The flywheel of a toy gyroscope spins at up to 5,500 rpm about a vertical axis and can't be balanced after making. It carries eight 12 mm steel balls, 7.1 g each, evenly spaced on a radius of 33.5 mm; their plane is z = 0. A child lays them in from below and closes them in with four curved plates, whose upper face meets the balls at z = −4.8. Each plate has two 2.3 x 8 mm screws, at radii 29.5 and 35.8 mm, with their heads at z = −4.8; round each screw a boss on the plate, 7.1 mm across, rises to z = −3.3 and seats on the flywheel there. A 2 mm spindle is pressed in from below up to z = 0, and a bearing's top face is at z = −5.4. From above enters a motor coupling with its end at z = 1.5: ten teeth, 5.2 mm across, then a 5.5 mm collar from 6.7 to 8.9 that centres the hub. The chamber is 88 mm across, from z = −8.5 to 9.5. 50,000 a year.

At full speed each ball pulls 0.0071 x 0.0335 x 576² = 79 N outward. It rests on two lands, 35° to each side of the radius, so it always finds the same place and each land takes about 79 / (2 cos 35°) = 48 N. The pockets and eight webs tie a 3 mm rim to an inner ring, and the rim closes the loop at 85 mm across.

Balance has to come from the mould. The rotor is ABS, with spindle bore and pockets cut in the same half, and four gates on the hub fill it outward evenly. The collar's bore comes from the other half, and nearly half of any offset between the two shifts the balls off the axis, so taper locks must keep the halves in line within 0.02 mm.

Spokes 1.5 mm thick join the hub, which has a 5.58 mm bore for the collar and a looser toothed socket under it. The hub's foot stops 0.5 mm above the bearing.

Chambers between the pockets keep most walls thin, with rounded corners. Where pockets meet the rim the plastic is still about 4.5 mm thick, so samples must be cut there and checked for voids.

CAD program (CadQuery, mm):

```python
"""Rotor. A spoked disc; the balls' pockets and eight webs tie its rim to an inner ring. Each ball pulls 80 N on two lands, which stresses the rim to 6 MPa.
It runs between the bush below and the motor's bearing above: the collar of the motor's pinion centres its hub, and the teeth only drive it"""

from math import acos, cos, degrees, pi, radians, sin, tan
import cadquery as cq

WALL, THIN = 1.5, 1.2
DRAFT = 0.7
CORNER_R = WALL / 2
PLAY = 0.2
PILOT_PLAY = 0.08  # by which a locating hole is larger than its spigot
PILOT_D = 1.8
BOSS_D = 4.8
ROD_D = 2
LONG_ROD = 22
TIGHT_D = ROD_D - 0.02
DRUM_H = 21
MODULE, PRESSURE, SHIFT, BACKLASH = 0.5, 20, 0.3, 0.06
MOTOR_TEETH = 10
SPINDLE_Z = -12
BEARING_TOP = 4.6
END_PLAY = 0.5
COLLAR_D = 5.5
COLLAR_L = 2.2
SPLINE_LEAD = 0.9
ROTOR_Z, ROTOR_R, ROTOR_RIM, INNER_RING = 10, 42.5, 3, (25.6, 27.5)
BALLS, BALL_D, BALL_R, NEST_D = 8, 12, 33.5, 7.2
NEST_Z, LAND_ANGLE, POCKET_D = 4.8, 35, BALL_D + 3.6
CLAMP_SCREW_R = (29.5, 35.8)
SOCKET_Z, HUB_TOP, ROTOR_HUB_D = 1, DRUM_H - WALL - END_PLAY - ROTOR_Z, 9.4
BALL_TURNS = [(k + 0.5) * 360 / BALLS for k in range(BALLS)]
CLAMP_TURNS = [k * 720 / BALLS for k in range(BALLS // 2)]


def boss(spots, d, span, draft=DRAFT):
    """Round bosses."""
    return cq.Workplane(origin=(0, 0, span[0])).pushPoints(spots).circle(d / 2).extrude(span[1] - span[0], taper=draft)


def socket(spots, d, span):
    """Round holes with a lead-in at the mouth."""
    mouth = span[0], span[0] + (0.3 if span[1] > span[0] else -0.3)
    return boss(spots, d, span, 0).union(boss(spots, d + 0.34, mouth, 30))


def pilot(spots, span):
    """Pilot holes for the tapping screws, on tapered pins."""
    mouth = span[0], span[0] + (0.3 if span[1] > span[0] else -0.3)
    return boss(spots, PILOT_D + 0.08, span, 0.6).union(boss(spots, PILOT_D + 0.42, mouth, 32))


def level(z, reach=50):
    """Selects the edges that lie at this height, within reach of the axis."""
    return cq.selectors.BoxSelector((-reach, -reach, z - 0.01), (reach, reach, z + 0.01), boundingbox=True)


def polar(r, angle):
    return r * cos(radians(angle)), r * sin(radians(angle))


def teeth(count, grow, tip, z):
    """The outline of an involute spur gear at height z, with a tooth on +x; its teeth are stubbed at the tip radius."""
    angle, pitch = radians(PRESSURE), MODULE * count / 2
    base, root = pitch * cos(angle), pitch - MODULE * (1.25 - SHIFT) + grow
    at_base = (pi / 2 + 2 * SHIFT * tan(angle)) / count + (grow - BACKLASH / 2) / pitch + tan(angle) - angle

    def flank(r, side, turn=0):
        roll = acos(min(base / r, 1))
        return polar(r, turn + side * degrees(at_base - tan(roll) + roll))

    middle = (2 * base + tip) / 3
    outline = cq.Workplane(origin=(0, 0, z)).moveTo(*flank(root, -1))
    for k in range(count):
        turn = k * 360 / count
        outline = (
            outline.lineTo(*flank(base, -1, turn))
            .threePointArc(flank(middle, -1, turn), flank(tip, -1, turn))
            .lineTo(*flank(tip, 1, turn))
            .threePointArc(flank(middle, 1, turn), flank(base, 1, turn))
            .lineTo(*flank(root, 1, turn))
        )
        if k < count - 1:
            outline = outline.lineTo(*flank(root, -1, turn + 360 / count))
    return outline.close().val()


def spline(grows, tips, span):
    """The stub teeth that couple motor and rotor, bevelled at span[0] so that they find each other; sizes at that end, the bevel's foot and the far end."""
    bevel = span[0] + (SPLINE_LEAD if span[1] > span[0] else -SPLINE_LEAD)
    sections = [teeth(MOTOR_TEETH, grow, tip, z) for grow, tip, z in zip(grows, tips, (span[0], bevel, span[1]))]
    return cq.Workplane(obj=cq.Solid.makeLoft(sections, True))


top, skirt, webs, foot = NEST_Z + WALL, PLAY - NEST_Z, WALL + PLAY - NEST_Z, BEARING_TOP + END_PLAY - ROTOR_Z
rim, lean, bend = ROTOR_R - ROTOR_RIM, (NEST_Z - webs) * tan(radians(DRAFT)), CORNER_R + PLAY
pockets = [polar(BALL_R, turn) for turn in BALL_TURNS]
screws = [polar(r, turn) for r in CLAMP_SCREW_R for turn in CLAMP_TURNS]

rotor = (
    cq.Workplane("XZ")
    .polyline([(0, top), (ROTOR_R - 0.6, top), (ROTOR_R, top - 0.6), (ROTOR_R - 0.13, -top), (rim + 0.13, -top), (rim + lean, webs),
               (INNER_RING[0] + 0.1, webs), (INNER_RING[0], NEST_Z), (0, NEST_Z)])
    .close()
    .revolve(360, (0, 0, 0), (0, 1, 0))
)
spoke = 3.5, INNER_RING[0] + 1
spokes = (
    cq.Workplane(origin=(0, 0, NEST_Z))
    .polarArray(sum(spoke) / 2, 0, 360, BALLS)
    .rect(spoke[1] - spoke[0], WALL)
    .extrude(SOCKET_Z - THIN - NEST_Z, taper=DRAFT)
)
rotor = rotor.union(spokes).union(boss([(0, 0)], ROTOR_HUB_D, (NEST_Z, SOCKET_Z - THIN)))
rotor = rotor.edges(level(NEST_Z)).fillet(CORNER_R)

windows = (
    cq.Sketch()
    .circle(23)
    .circle(9, mode="s")
    .parray(25 / 2, 0, 360, BALLS)
    .rect(25, 3.6, mode="s")
    .reset()
    .vertices()
    .fillet(1.2)
)
rotor = rotor.cut(cq.Workplane(origin=(0, 0, NEST_Z)).placeSketch(windows).extrude(top - NEST_Z, taper=DRAFT))

# chambers between inner ring, rim, ball pockets, webs and screw bosses, rounded in every corner
chambers = (
    cq.Sketch()
    .circle(rim - bend)
    .circle(INNER_RING[1] + bend, mode="s")
    .push(pockets)
    .circle(POCKET_D / 2 + bend, mode="s")
    .reset()
    .push(screws)
    .circle(BOSS_D / 2 + bend, mode="s")
    .reset()
    .parray(BALL_R, 0, 360, BALLS)
    .rect(BALL_R, WALL + 2 * bend, mode="s")
    .reset()
)
rotor = rotor.cut(
    cq.Workplane()
    .newObject([face.outerWire() for face in chambers])
    .toPending()
    .offset2D(bend)
    .extrude(webs - NEST_Z, taper=-DRAFT)
    .translate((0, 0, NEST_Z))
    .edges(level(NEST_Z))
    .fillet(CORNER_R)
)
rotor = rotor.union(boss(pockets, POCKET_D - 2 * PLAY, (webs, skirt)))

# each ball's pocket, with its two lands
pocket = boss([(0, 0)], BALL_D + 0.5, (skirt, NEST_Z)).edges(level(NEST_Z)).fillet(CORNER_R)
land = (
    cq.Workplane(origin=(0, 0, skirt))
    .center(BALL_D / 2 + 0.57, 0)
    .rect(1, BALL_D / 2)
    .extrude(NEST_Z - skirt, taper=-DRAFT)
)
for side in (1, -1):
    pocket = pocket.cut(land.rotate((0, 0, 0), (0, 0, 1), side * LAND_ANGLE))
for turn in BALL_TURNS:
    rotor = rotor.cut(pocket.translate((BALL_R, 0, 0)).rotate((0, 0, 0), (0, 0, 1), turn))
rotor = rotor.cut(boss(pockets, NEST_D, (NEST_Z, top), 0))

rotor = rotor.union(boss(screws, BOSS_D - 2 * PLAY, (webs, WALL - NEST_Z)))
rotor = rotor.cut(pilot(screws, (WALL - NEST_Z, NEST_Z)))

rotor = rotor.union(boss([(0, 0)], ROTOR_HUB_D, (top, HUB_TOP)))
rotor = rotor.union(boss([(0, 0)], 5.2, (SOCKET_Z - THIN, foot)))
for z, d in ((top, ROTOR_HUB_D), (SOCKET_Z - THIN, 5.2)):
    rotor = rotor.edges(level(z, d / 2 + 0.1)).fillet(CORNER_R)

rotor = rotor.cut(socket([(0, 0)], TIGHT_D, (foot, SPINDLE_Z + LONG_ROD - ROTOR_Z)))
shoulder = HUB_TOP - COLLAR_L - END_PLAY - 0.3
rotor = rotor.cut(socket([(0, 0)], COLLAR_D + PILOT_PLAY, (HUB_TOP, shoulder)))
rotor = rotor.cut(spline((0.28, 0.14, 0.08), [COLLAR_D / 2 - less for less in (0, 0.02, 0.07)], (shoulder, SOCKET_Z)))

result = rotor
```
